Design a planet gear for the wheel drive of a garden robot. Three share the load in each drive, and 450,000 are needed a year, so cost per piece counts.

- It turns on a fixed steel pin of 6 mm, between two flat walls 10 mm apart.
- On one side it meets a hardened steel sun: 10 teeth, module 0.8, 20°, shifted +0.4, 19.2 mm from the pin.
- On the other it meets a steel ring with 86 internal teeth, 10 mm wide, concentric with the sun. Its tooth spaces have the shape of an external gear's teeth of module 0.8, shifted −0.4.
- The room between sun and ring needs 38 teeth.
- Peak tooth force is 50 N at each mesh, so the pin sees 100 N. Speed is up to 215 rpm, in both directions.
- Greased for life, and it should run quietly.

Acetal runs quietly on steel and slides on a plain pin, so the gear needs no bearing of its own. Moulding gives teeth, web and bore in one shot, which suits 450,000 a year.

The sun is shifted by +0.4 at the standard centre distance, so this gear takes −0.4. The teeth are 8 mm wide and thinned by 0.1 mm for play. They stand 1.8 mm high on a root 1.26 mm thick, so the peak force at a tip bends them with 6 × 50 × 1.8 / (8 × 1.26²) = 43 MPa. Acetal yields at about 65 MPa, so they bear this as a peak, but not as a steady load.

In sharp corners at the tooth roots, acetal would start to crack, so these have a radius of 0.2 mm. The tips of sun and ring stay 0.2 mm off the root and clear it.

The hub is 9.4 mm long, which leaves 0.6 mm between the walls and keeps the teeth away from them. Its bore is 6.2 mm, flared at both ends. On the 7.6 mm between the flares the pin presses with 100 / (6 × 7.6) = 2.2 MPa.

Grooves on both sides leave a 2.8 mm web between hub and rim. Without them, the thick middle would shrink unevenly and pull the teeth out of round. The mould is gated on the hub, so the teeth fill alike.

The part in CadQuery (millimetres):

```python
"""Planet."""

import math
import cadquery as cq


def polar(r, angle, x=0, y=0):
    return (x + r * math.cos(math.radians(angle)), y + r * math.sin(math.radians(angle)))


MODULE = 0.8
PLANET = 38
SHIFT = 0.4
RING_W = 10
GEAR_W = 8
PIN_D = 6


def turned(points):
    """A solid of revolution about z through (r, z)."""
    return cq.Workplane("XZ").polyline(points).close().revolve(360, (0, 0, 0), (0, 1, 0))


def gear(module, teeth, width, shift=0.0, thinner=0.1, tip=1.0, root=1.25, corner=0.2):
    """An involute wheel of 20 degrees, with a tooth on +x and its roots below the base circle."""
    pressure = math.radians(20)
    pitch = module * teeth / 2
    base, low, high = pitch * math.cos(pressure), pitch - (root - shift) * module, pitch + (tip + shift) * module
    middle = 0.55 * base + 0.45 * high

    def involute(a):
        return math.tan(a) - a

    def half(r):
        thickness = module * (math.pi / 2 + 2 * shift * math.tan(pressure)) - thinner
        return math.degrees(thickness / (2 * pitch) + involute(pressure) - involute(math.acos(min(base / r, 1))))

    step = 360 / teeth
    wheel = cq.Workplane("XY", origin=(0, 0, -width / 2)).moveTo(*polar(low, -half(low)))
    for k in range(teeth):
        a = k * step
        if k:
            wheel = wheel.lineTo(*polar(low, a - half(low)))
        wheel = (
            wheel.lineTo(*polar(base, a - half(base)))
            .threePointArc(polar(middle, a - half(middle)), polar(high, a - half(high)))
            .lineTo(*polar(high, a + half(high)))
            .threePointArc(polar(middle, a + half(middle)), polar(base, a + half(base)))
            .lineTo(*polar(low, a + half(low)))
        )
    wheel = wheel.close().extrude(width)
    # the radius at the tooth roots
    return (
        wheel.edges("|Z")
        .filter(lambda e: math.hypot(e.Center().x, e.Center().y) < low + 0.01)
        .fillet(corner)
    )


hub, eye = RING_W - 0.6, PIN_D / 2 + 0.1

recess = (
    turned([(5.6, GEAR_W / 2), (11.6, GEAR_W / 2), (11.4, 1.4), (5.8, 1.4)])
    .faces("<Z")
    .edges()
    .fillet(0.6)
)
bore = turned([
    (0, -hub / 2),
    (eye + 0.3, -hub / 2),
    (eye, 0.9 - hub / 2),
    (eye, hub / 2 - 0.9),
    (eye + 0.3, hub / 2),
    (0, hub / 2),
])

result = (
    gear(MODULE, PLANET, GEAR_W, -SHIFT, 0.1, corner=0.2)
    .cut(recess)
    .cut(recess.mirror("XY"))
    .union(cq.Workplane("XY").cylinder(hub, 5.2))
    .cut(bore)
)
```
